A sprung suction cup slides in and out on this stem, which runs in a steel sleeve of 16 mm bore and 71 mm length. From the sleeve's rear end, the back of the cup's plate rests 91 mm forward and can be pushed back to 71 mm; the plate is 18 mm thick with an M12 thread through it, and the glass lies 33 mm beyond its back. At the rear a 2.5 mm washer and an M12 lock nut, 14.4 mm high, stop the stem from pulling out; each cup may carry 740 N along the glass, in rain and grit, and we need 1,200 a year.

At 1,200 a year I'd rather not machine the sliding surface. Bright C45 bar of 5/8 inch, 15.875 mm, runs in a 16 mm sleeve as it comes, so the lathe only works the two ends. Zinc plating follows.

The full-diameter shank is 91 mm long. One shoulder seats on the cup's plate and the other on the washer, so both threads tighten against a shoulder and the nut can't pinch the sleeve. With the cup out, 740 N acts 53 mm beyond the sleeve: 39 N m, or 100 MPa.

The thread's run-out groove, 9.4 mm across, is the weak section. It would see 300 MPa if it took the bending alone, but the seated shoulder shares it. The front thread ends 0.5 mm inside the plate. The rear one passes the nut by 5 mm.

CAD program (CadQuery, mm):

```python
"""Cup stem, pointing along +z to the glass; the sleeve's rear end lies at z = -3."""

import cadquery as cq

CUP_Z = 88
CUP_PLATE_T = 18
SLEEVE_OUT = 3
STEM_TAIL = 22
STEM_D = 5 / 8 * 25.4  # bright bar


def turned(*profile):
    """A (radius, z) profile revolved about z."""
    return cq.Workplane("XZ").polyline(profile).close().revolve(360, (0, 0), (0, 1))


r, collar, tail, tip = STEM_D / 2, -SLEEVE_OUT - 2, -SLEEVE_OUT - STEM_TAIL, CUP_Z + CUP_PLATE_T - 0.5

result = turned(
    (0, tail), (5, tail), (6, tail + 1), (6, collar - 3), (4.7, collar - 3), (4.7, collar),
    (6, collar), (6, -SLEEVE_OUT), (r, -SLEEVE_OUT), (r, CUP_Z), (4.7, CUP_Z),
    (4.7, CUP_Z + 3), (6, CUP_Z + 3), (6, tip - 1), (5, tip), (0, tip),
)
```
